Between a robot's elbow motor and its reducer sits an adapter that centres the one on the other and keeps the reducer's grease in. From the motor's face as zero, toward the reducer: the arm casting's top is at 36 mm, with a 124 mm bore; the reducer case ends at 40 mm, inside that bore, and has a recess 94 mm across and 9 deep. The motor is 80 mm square, with a 70 x 3 mm pilot and four M6 on a 90 mm circle. A 30 mm shaft hub passes through and needs a lip seal of 47 x 7 mm. Sixteen M6 screws on a 134 mm circle, tightened to 15 kN, clamp adapter, casting and case together and carry 412 N m. Grease must drain without removing the motor. There is room for 149 mm across. Make 200 a year.

Everything here is concentric, so it is turned. Each M6 head presses 15 kN on 44 mm², or 340 MPa. Aluminium 6061 would yield at that, so I use C45, blackened.

A flange 146 mm across and 12 thick takes the sixteen screws. Toward the motor it narrows to a 116 mm boss, which leaves the screw heads free. A 123.8 mm spigot enters the casting loosely, and the real fit is a 93.96 mm pilot in the case's recess.

The spigot ends at 39 mm, 1 short of the case, so the flange always seats on the casting. The O-ring therefore lies round the pilot and seals radially, where heights cannot change its squeeze. Pilot, groove and lip-seal seat are cut in one chucking, so that they run true to each other.

The drain is an M6 hole 44 mm from the axis, 4 mm outside the motor's flank. A 12 mm pocket from the reducer's side, set further in to stay inside the O-ring, meets it.

The part in build123d (millimetres):

```python
"""J2 motor adapter."""

from collections import namedtuple
from math import cos, radians, sin, tan
from build123d import *

def polar(pcd, count, start=0.0, centre=(0, 0)):
    turns = [radians(start + 360 * k / count) for k in range(count)]
    return [(centre[0] + pcd / 2 * cos(a), centre[1] + pcd / 2 * sin(a)) for a in turns]


Metric = namedtuple("Metric", "pitch core clear head counterbore key depth")  # depth: of a blind thread
M = {3: Metric(0.5, 2.5, 3.4, 5.5, 6.5, 2.5, 8), 4: Metric(0.7, 3.3, 4.5, 7, 8, 3, 10), 5: Metric(0.8, 4.2, 5.5, 8.5, 9.5, 4, 13),
     6: Metric(1, 5, 6.6, 10, 11, 5, 15), 8: Metric(1.25, 6.8, 9, 13, 14, 6, 20), 10: Metric(1.5, 8.5, 11, 16, 17.5, 8, 22),
     12: Metric(1.75, 10.2, 13.5, 18, 20, 10, 26)}
Key = namedtuple("Key", "width length in_shaft in_hub")  # DIN 6885 A
KEY_6 = Key(6, 25, 3.5, 2.8)
FIT = 0.04
LEAD_IN = 0.5
SEAT_PLAY = 0.2
DRILL_POINT = 140
O_CORD = 2
O_GROOVE = (3, 1.5)
Servo = namedtuple("Servo", "side flange body brake encoder pilot pilot_h pcd screw shaft shaft_l collar key plug plugs")
J2_SERVO = Servo(80, 9, 120, 0, 30, 70, 3, 90, 6, 19, 35, 4, KEY_6, 14, (-9, 9))
Cycloid = namedtuple("Cycloid", "flange flange_h body back front face output pcd screw out_pcd out_screw hub stem pinion seal")
RV20 = Cycloid(145, 20, 124, 21, 38, 44, 105, 134, 6, 76, 10, 30, 18, 85, (47, 7))
CASE_SCREWS = 16
CASE_RIM = 15
CASE_GAP, CASE_RING_Z = 1, 4  # the adapter's spigot stops this far short of the case; the O-ring's middle lies this far from the pilot's end
J2_CASE_RING = RV20.body - 2 * CASE_RIM - 2 * O_GROOVE[1]
SEAL_Z, DRAIN_PLUG, DRAIN_POCKET = 22, 6, (12, 12)  # from the motor's face: the lip seal; the grease outlet's pocket, across and its floor
RV20_H = 11  # the J2 flange's seat above the forearm's underside
HUB_FLOOR = 36
J2_ADAPTER_D, J2_ADAPTER_FLANGE, J2_ADAPTER_BOSS, J2_ADAPTER_H = 146, 12, 116, 36
J2_ADAPTER_SPIGOT, J2_ADAPTER_PILOT = HUB_FLOOR - RV20_H - RV20.back - CASE_GAP, 8
J2_ADAPTER_END = J2_ADAPTER_H + J2_ADAPTER_SPIGOT + J2_ADAPTER_PILOT
FLIP = Rot(180, 0, 0)
UP = (Align.CENTER, Align.CENTER, Align.MIN)


def above(points, z):
    """Places on a face that looks up; the Z of a place points out of the metal."""
    return [Pos(x, y, z) for x, y in points]


def below(points, z):
    return [Pos(x, y, z) * FLIP for x, y in points]


def turned(profile):
    """A solid of revolution about Z from (diameter, z) corners."""
    with BuildPart() as part:
        with BuildSketch(Plane.XZ):
            with BuildLine():
                Polyline([(d / 2, z) for d, z in profile], close=True)
            make_face()
        revolve(axis=Axis.Z)
    return part.part


def bore(profile, places):
    """Sinks a hole of this (diameter, depth) profile at each place."""
    cutter = turned([(0, 0), *[(d, -depth) for d, depth in profile], *([(0, -profile[-1][1])] if profile[-1][0] else [])])
    with Locations(*places):
        add(cutter, mode=Mode.SUBTRACT)


def drill_tip(d):
    return d / 2 / tan(radians(DRILL_POINT / 2))


def plain(d, depth):
    return [(d, 0), (d, depth)]


def core_depth(m, depth=None):
    return (depth or M[m].depth) + 3 * M[m].pitch


def tapped(m, depth=None):
    depth, core, end = depth or M[m].depth, M[m].core, core_depth(m, depth)
    return [(m, 0), (m, depth), (core, depth), (core, end), (0, end + drill_tip(core))]


def disc(d, z0, z1, at=(0, 0), mode=Mode.ADD):
    with Locations((*at, z0)):
        Cylinder(d / 2, z1 - z0, align=UP, mode=mode)


def ring_groove(root, z):
    """For an O-ring round a pilot."""
    with Locations((0, 0, z - O_GROOVE[0] / 2)):
        add(make_ring(root, root + 2 * O_CORD, O_GROOVE[0]), mode=Mode.SUBTRACT)


def case_holes(rv):
    return polar(rv.pcd, CASE_SCREWS, 180 / CASE_SCREWS)


def motor_holes(servo, centre=(0, 0)):
    return polar(servo.pcd, 4, 45, centre)


def drain_radii(servo):
    """The grease outlet's plug stands beside the motor, and its pocket inside the case's O-ring."""
    return servo.side / 2 + 4, servo.side / 2 - 2.5


def adapter_bore(servo, rv, floor):
    """From the reducer's side to the motor's face: the seat of the lip seal, the neck, and the motor's pilot."""
    seal, neck, recess = rv.seal[0], rv.hub + 6, servo.pilot_h + 1
    return [(seal + 2 * LEAD_IN, floor), (seal, floor - LEAD_IN), (seal, SEAL_Z), (neck, SEAL_Z), (neck, recess),
            (servo.pilot, recess), (servo.pilot, LEAD_IN), (servo.pilot + 2 * LEAD_IN, 0)]


def drain_places(servo, side, floor):
    plug, pocket = drain_radii(servo)
    return below([(side * plug, 0)], 0), above([(side * pocket, 0)], floor)


J2_DRAIN = drain_places(J2_SERVO, 1, J2_ADAPTER_END)


def grease_outlet(drain, floor):
    bore(tapped(DRAIN_PLUG), drain[0])
    bore(plain(DRAIN_POCKET[0], floor - DRAIN_POCKET[1]), drain[1])


def j2_adapter_profile():
    """The spigot enters the forearm; the pilot on it centres the motor in the case, and carries the O-ring."""
    d, boss, spigot, pilot, h = J2_ADAPTER_D, J2_ADAPTER_BOSS, RV20.body - SEAT_PLAY, RV20.body - 2 * CASE_RIM - FIT, J2_ADAPTER_H
    step, end, flange = h + J2_ADAPTER_SPIGOT, J2_ADAPTER_END, h - J2_ADAPTER_FLANGE
    return [(boss - 2, 0), (boss, 1), (boss, flange), (d - 1, flange), (d, flange + 0.5), (d, h - 0.5), (d - 1, h), (spigot, h),
            (spigot, step - LEAD_IN), (spigot - 2 * LEAD_IN, step), (pilot, step), (pilot, end - LEAD_IN), (pilot - 2 * LEAD_IN, end), *adapter_bore(J2_SERVO, RV20, end)]


def make_ring(inside, outside, height):
    with BuildPart() as ring:
        disc(outside, 0, height)
        disc(inside, 0, height, mode=Mode.SUBTRACT)
    return ring.part


with BuildPart() as adapter:
    add(turned(j2_adapter_profile()))
    ring_groove(J2_CASE_RING, J2_ADAPTER_END - CASE_RING_Z)
    bore(plain(M[RV20.screw].clear, J2_ADAPTER_FLANGE), above(case_holes(RV20), J2_ADAPTER_H))
    bore(tapped(J2_SERVO.screw), below(motor_holes(J2_SERVO), 0))
    grease_outlet(J2_DRAIN, J2_ADAPTER_END)

result = adapter.part
```
